Two bearings in a cast wrist housing must be held in their seats by one piece.

Take the middle of the wrist as origin, v upward, and the bearings' rear faces as level zero. The bearings are 35 mm outside and sit at u ±37, v −19.9. They stand 0.2 mm proud of the pocket floor. One pushes with up to 3.3 kN along its axis, the other with up to 1.3 kN, in both directions. A hub 20 mm across turns through the middle of each.

Space is tight. Gears 45 mm across turn 6 mm behind the bearing faces, one on the axis of a bearing and one on the wrist's centre. The pocket is 124 mm wide; its floor line runs from v −34 in the middle toward −53 at the sides, but the two lower corners are rounded to 24 mm, so the pocket goes no lower than v −44.5. The housing is aluminium, and takes threads up to 13 mm deep. Everything runs in oil, so no burr may come loose. We build 1,500 wrists a year.

With 6 mm to the nearest gear, this has to be a flat plate with nothing standing on it. I laser-cut it from 5 mm S235, which leaves 1 mm to the gears.

One plate spans both bearings. Its two 29 mm holes cover 3 mm of each outer ring all round and clear the 20 mm hubs by 4.5 mm. The bearings stand 0.2 mm proud, so the screws pull the plate onto the rings before it can touch the floor.

Four M5 countersunk screws hold it, two beside each bearing, 22.5 mm from its centre. That is right under the gears' rims, so the heads must be flush: they sink 3 mm into the 5 mm plate. At the harder-worked bearing two screws share 3.3 kN, or 1.65 kN each.

At the sides and below, the outline follows the pocket about 1 mm inside its walls. The screw holes are drilled and countersunk in a jig. Tumbling then takes off the burrs, which would otherwise end up in the oil.

The model, in FreeCAD:

```python
"""Pinion retainer."""

import math
import FreeCAD as App
import Part
from FreeCAD import Vector


def polar(radius, angle, about=(0, 0)):
    return about[0] + radius * math.cos(math.radians(angle)), about[1] + radius * math.sin(math.radians(angle))


def both_sides(half):
    """The points of the +u side, followed by their mirror images."""
    return [*half, *((-p[0], *p[1:]) for p in reversed(half) if p[0])]


SUNK_HEADS = {5: (11.2, 3), 8: (17.92, 5), 10: (22.4, 6)}  # ISO 10642: head and key
INPUT_DISTANCE, PINION_Y = 42, 37
PINION_DROP = math.sqrt(INPUT_DISTANCE ** 2 - PINION_Y ** 2)
PINION_AT = {"bend": (PINION_Y, -PINION_DROP), "turn": (-PINION_Y, -PINION_DROP)}
RETAINER, RETAINER_T = both_sides([(0, -33, 21), (61, -51.6, 23), (61, 6, 8)]), 5
RETAINER_TAPS = both_sides([polar(22.5, angle, PINION_AT["bend"]) for angle in (42, 210)])


def corner_arcs(corners):
    """Anticlockwise round (u, v, radius) corners: the start, middle and end of each one's arc."""
    bends = []
    for before, here, after in zip([corners[-1], *corners], corners, [*corners[1:], corners[0]]):
        at, radius = Vector(here[0], here[1], 0), here[2]
        a = (Vector(before[0], before[1], 0) - at).normalize()
        b = (Vector(after[0], after[1], 0) - at).normalize()
        half = math.acos(a.dot(b)) / 2
        middle = (a + b).normalize()
        bends.append((at + a * (radius / math.tan(half)), at + middle * (radius / math.sin(half) - radius), at + b * (radius / math.tan(half))))
    return bends


def outline(corners):
    bends, edges = corner_arcs(corners), []
    for bend, following in zip(bends, [*bends[1:], bends[0]]):
        edges.append(Part.Arc(*bend).toShape())
        edges.append(Part.LineSegment(bend[-1], following[0]).toShape())
    return Part.Face(Part.Wire(edges))


def make_pinion_retainer():
    plate = outline(RETAINER).extrude(Vector(0, 0, RETAINER_T))
    for x, y in PINION_AT.values():
        plate = plate.cut(Part.makeCylinder(29 / 2, RETAINER_T, Vector(x, y, 0)))
    d, sink = 5.5, SUNK_HEADS[5][0]
    sink_depth = (sink - d) / 2
    for x, y in RETAINER_TAPS:
        plate = plate.cut(Part.makeCylinder(d / 2, RETAINER_T, Vector(x, y, 0)))
        plate = plate.cut(Part.makeCone(d / 2, sink / 2, sink_depth, Vector(x, y, RETAINER_T - sink_depth)))
    return plate


result = make_pinion_retainer()
Part.show(result)
```
